The bending part of a robot's wrist houses the motor that turns the tool. Its origin is where the bending axis (y) meets the tool axis (x, forward).

Toward +y, a reducer turns it: output face 46 mm across at y 34, eight M6 threads on a 32 circle, the reducer's fixed 72 mm pilot ending at y 38. Toward −y, a support ring is screwed on at y −46: pilot 74.8, bore 48, four M3 screws on a 56.5 circle. In front, an adapter 80 mm across seats at x 56, with a 61.96 spigot 5 long and eight M4 screws on a 71 circle.

The motor, 40 mm square and rounder at its rear, reaches back to x −44. Its plugs must be reachable by hand through the support ring.

The fork around it is 100 mm wide, with its root at x −88. To set the bending axis to zero, a 4 mm key must enter this part and the fork's +y cheek together; the cheek's slot runs along y at x 0, with its floor at z 50. Peak torques are 82 N m about y and 43 about x. IP54 surroundings, 800 off a year.

A crosswise drum holds the motor's rear, and a round nose carries the adapter. The drum is 108 mm across with a 5 mm wall, so its 49 mm inner radius clears the motor at x −44. At 96 wide it leaves 2 mm to each side of the fork. The nose is 80 across, like the adapter.

Both hollows cross, which suits a sand casting in A356 better than milling from solid. The seats are then milled from three sides.

On the reducer's side a 75 mm recess runs in to y 36, clear of the fixed pilot, and a 46 mm seat centres the output. The web behind it is 7 mm thick, and eight M6 screws go in from inside; at peak each passes 82 / (8 × 0.016) = 640 N.

The ring's seat is 75 across and 2 deep. Behind it the opening is 49 mm, enough for finger and thumb to reach the plugs. A 62 mm bore in the nose takes the adapter's spigot.

The part in CadQuery (millimetres):

```python
"""Wrist body."""

import cadquery as cq

PITCH = {3: 0.5, 4: 0.7, 5: 0.8, 6: 1.0, 8: 1.25, 10: 1.5, 14: 2.0}
CLEARANCE = {3: 3.4, 4: 4.5, 5: 5.5, 6: 6.6, 8: 9, 10: 11, 14: 15.5}
LEAD_IN = 0.5
WAVE_20_PILOT, WAVE_20_OUTPUT, WAVE_20_OUTPUT_PCD = 72, 46, 32
WAVE_20_OUTPUT_BOLTS, WAVE_20_OUTPUT_THREAD = 8, 6
WAVE_17_PCD, WAVE_17_THREAD = 71, 4
WAVE_REACH = 24
J5_FLANGE = 58
DRUM_R = 54
DRUM_HALF = 48
NOSE_D = 80
NOSE_END = 56
J5_OUTPUT, J5_WEB, J5_HEAD_SEAT = J5_FLANGE - WAVE_REACH, 7, 44
J5_ZERO_FLOOR = 50


def turned(profile):
    """A solid of revolution about the Y axis, through corners (radius, y)."""
    return cq.Workplane("XY").polyline(profile).close().revolve(360, (0, 0), (0, 1))


def wrist_skin():
    drum = cq.Workplane("XZ").circle(DRUM_R).extrude(DRUM_HALF, both=True)
    nose = cq.Workplane("YZ").circle(NOSE_D / 2).extrude(NOSE_END)
    return drum.union(nose)


def wrist_room():
    web = J5_OUTPUT - J5_WEB
    r, low, high = DRUM_R - 5, 10 - DRUM_HALF, web + 3
    room = (
        cq.Workplane("XY")
        .moveTo(0, -DRUM_HALF - 8)
        .lineTo(21.5, -DRUM_HALF - 8)
        .lineTo(21.5, low)
        .lineTo(r - 4, low)
        .tangentArcPoint((r, low + 4), relative=False)
        .lineTo(r, high - 4)
        .tangentArcPoint((r - 4, high), relative=False)
        .lineTo(24, high)
        .lineTo(21, web - 2)
        .lineTo(0, web - 2)
        .close()
        .revolve(360, (0, 0), (0, 1))
    )
    nose_wall = cq.Workplane("YZ", origin=(NOSE_END - 14, 0, 0)).rect(150, 150).extrude(20)
    passage = cq.Workplane("YZ", origin=(24, 0, 0)).circle(27).extrude(NOSE_END - 16)
    return room.cut(nose_wall).union(passage)


wrist = wrist_skin().cut(wrist_room())

# seat for the screw heads, inside the web
wrist = wrist.cut(
    cq.Workplane("XZ", origin=(0, J5_OUTPUT - J5_WEB, 0)).circle(J5_HEAD_SEAT / 2).extrude(5)
)

# J5 zero slot
wrist = wrist.cut(
    cq.Workplane(cq.Plane((0, DRUM_HALF - 3, J5_ZERO_FLOOR), (0, 1, 0), (0, 0, 1)))
    .slot2D(14 + 4, 4)
    .extrude(5 + 0.5)
)

# stepped seats; a fitted step has a lead-in
pilot_r, output_r = (WAVE_20_PILOT + 3) / 2, WAVE_20_OUTPUT / 2
j5_output_seat = turned([
    (0, DRUM_HALF + 0.5),
    (pilot_r, DRUM_HALF + 0.5),
    (pilot_r, J5_OUTPUT + 2),
    (output_r + LEAD_IN, J5_OUTPUT + 2),
    (output_r, J5_OUTPUT + 2 - LEAD_IN),
    (output_r, J5_OUTPUT),
    (0, J5_OUTPUT),
])

# finger and thumb reach the J6 plugs through it
ring_seat = turned([
    (0, -DRUM_HALF - 0.5),
    (75 / 2 + LEAD_IN, -DRUM_HALF - 0.5),
    (75 / 2 + LEAD_IN, -DRUM_HALF),
    (75 / 2, LEAD_IN - DRUM_HALF),
    (75 / 2, 2 - DRUM_HALF),
    (49 / 2, 2 - DRUM_HALF),
    (49 / 2, 14 - DRUM_HALF),
    (0, 14 - DRUM_HALF),
])

j6_seat = (
    cq.Workplane("XY")
    .polyline([
        (NOSE_END + 0.5, 0),
        (NOSE_END + 0.5, 62 / 2 + LEAD_IN),
        (NOSE_END, 62 / 2 + LEAD_IN),
        (NOSE_END - LEAD_IN, 62 / 2),
        (NOSE_END - 22, 62 / 2),
        (NOSE_END - 22, 0),
    ])
    .close()
    .revolve(360, (0, 0), (1, 0))
)
wrist = wrist.cut(j5_output_seat).cut(ring_seat).cut(j6_seat)

# J5 output holes
wrist = wrist.cut(
    cq.Workplane("ZX", origin=(0, J5_OUTPUT, 0))
    .polarArray(WAVE_20_OUTPUT_PCD / 2, 180 / WAVE_20_OUTPUT_BOLTS, 360, WAVE_20_OUTPUT_BOLTS)
    .circle(CLEARANCE[WAVE_20_OUTPUT_THREAD] / 2)
    .extrude(-(J5_WEB + 0.5))
)

# ring holes
wrist = wrist.cut(
    cq.Workplane("XZ", origin=(0, 2 - DRUM_HALF, 0))
    .polarArray(56.5 / 2, 45, 360, 4)
    .circle(3 / 2)
    .extrude(-(9 + 0.5))
)

# J6 case holes: the drill runs three pitches past a blind thread, and leaves its point in a blind hole
pitch = PITCH[WAVE_17_THREAD]
thread_r, end = WAVE_17_THREAD / 2, -8.5
drill_r = thread_r - pitch / 2
tapped_hole = (
    cq.Workplane("XZ")
    .polyline([
        (0, 0.5),
        (thread_r, 0.5),
        (thread_r, end),
        (drill_r, end),
        (drill_r, end - 3 * pitch),
        (0, end - 3 * pitch - 0.36 * drill_r),
    ])
    .close()
    .revolve(360, (0, 0), (0, 1))
    .val()
)
wrist = wrist.cut(
    cq.Workplane("YZ", origin=(NOSE_END, 0, 0))
    .polarArray(WAVE_17_PCD / 2, 22.5, 360, 8)
    .eachpoint(lambda loc: tapped_hole.moved(loc), useLocalCoordinates=True)
)

result = wrist
```
